Each soft finger of an underwater gripper is held against a flat wall by one of these, 120 a year. Take the wall as the datum plane and the finger's root end as zero, counting down the wall. The finger is silicone, 9 mm wide and 2 mm thick. From 0 to 14.5 it also has a pad on its back, 1.5 mm thick, which sits in a recess of that depth in the wall. From 0 to 8 a glued-in feed tube is sealed inside it, and pressing on that seal helps it. From 9.5 on, a water channel 5 mm wide lies under a thin membrane on the side away from the wall, and must stay open at 41 kPa. M2 threads for the fixing screws are in the wall at 5, 8.25 mm either side of the centre line. The flat wall ends at 24, and the next finger is 30 mm away. The finger pulls with less than 0.1 N and bends with 2 N mm, in salt water.

The work is all in the slot, and the loads are tiny, so a resin print does. It stands on one end while printing, which keeps support marks out of the slot.

The piece covers the finger from 3 to 21. Its slot is 9.4 wide and 1.7 high, so the finger is squeezed by 0.3 mm. That is 9 % down to 14.5, where finger and pad are 3.5 mm thick together, and 15 % beyond. The first 5 mm of the slot lie on the tube's seal. From 9.5 on, a relief 5.6 wide and 2.2 high clears the membrane, while the finger's two side walls stay gripped. The roof's edges at both ends of the slot are rounded, since the membrane could chafe there.

A raised crown, 3.8 mm high, keeps 1.6 mm of roof over the relief. It runs out in coves to flanges of 2.6 mm, where the screw heads sit. The upper holes are 2.4 mm, for M2; a lower pair of 2 mm stays empty.

The part in CadQuery (millimetres):

```python
"""Holder. The wall is z = 0; x runs down it, from 12 mm below the finger's root end."""

import cadquery as cq

EDGE_BREAK = 0.3
HOLDER_L, HOLDER_W, HOLDER_R = 18, 20.5, 2
HOLDER_FLANGE, HOLDER_CROWN, CROWN_FOOT, CROWN_R = 2.6, 3.8, 12.5, 0.5
HOLE_PITCH_L, HOLE_PITCH_W = 14, 16.5
HOLDER_SCREWS = [(-HOLE_PITCH_L / 2, s * HOLE_PITCH_W / 2) for s in (-1, 1)]  # the lower two holes stay empty
HOLDER_PLAY, HOLDER_SQUEEZE = 0.4, 0.3  # 15 % on the finger's two side walls beyond its pad, 9 % over the pad
RELIEF_W, RELIEF_PLAY = 5.6, 0.2  # clears the membrane beyond the seal, so that the channel stays open
FINGER_W = 9
FIBRE_T, FLOOR_T = 0.15, 1
CHANNEL_H = 0.5
MEMBRANE_T = 0.35
FINGER_T = FIBRE_T + FLOOR_T + CHANNEL_H + MEMBRANE_T
ROOT_OUT = 3  # stands above the holder
SEAL_L = 8
DAM_T = 1.5
M2 = (2, 3.8, 1.5, 2.4)
BASE = (True, True, False)
ONWARD = (False, True, False)

coves = (  # coves that run out into the flanges
    cq.Workplane("YZ")
    .pushPoints([(s * CROWN_FOOT / 2, HOLDER_CROWN) for s in (-1, 1)])
    .circle(HOLDER_CROWN - HOLDER_FLANGE)
    .extrude(HOLDER_L / 2, both=True)
)
crown = (
    cq.Workplane("XY")
    .box(HOLDER_L, CROWN_FOOT, HOLDER_CROWN, centered=BASE)
    .cut(coves)
    .edges("|X and >Z")
    .fillet(CROWN_R)
)
channel = cq.Workplane("XY").box(HOLDER_L, FINGER_W + HOLDER_PLAY, FINGER_T - HOLDER_SQUEEZE, centered=BASE)
relief = (
    cq.Workplane("XY", origin=(SEAL_L + DAM_T - ROOT_OUT - HOLDER_L / 2, 0, 0))
    .box(HOLDER_L, RELIEF_W, FINGER_T + RELIEF_PLAY, centered=ONWARD)
)

holder = (
    cq.Workplane("XY")
    .rect(HOLDER_L, HOLDER_W)
    .extrude(HOLDER_FLANGE)
    .edges("|Z")
    .fillet(HOLDER_R)
    .faces(">Z")
    .edges()
    .fillet(EDGE_BREAK)
    .union(crown)
    .cut(channel)
    .cut(relief)
)
holder = (
    holder.edges("|Y")
    .filter(
        lambda e: EDGE_BREAK < e.Center().z < HOLDER_FLANGE - EDGE_BREAK
        and abs(e.Center().y) < FINGER_W / 2
        and abs(e.Center().x) > HOLDER_L / 2 - 0.01
    )
    .fillet(EDGE_BREAK)  # kind to the membrane
)
holder = (
    holder.copyWorkplane(cq.Workplane("XY", origin=(0, 0, HOLDER_CROWN)))
    .rarray(HOLE_PITCH_L, HOLE_PITCH_W, 2, 2)
    .hole(M2[0])
    .pushPoints(HOLDER_SCREWS)
    .hole(M2[3])
)

result = holder
```
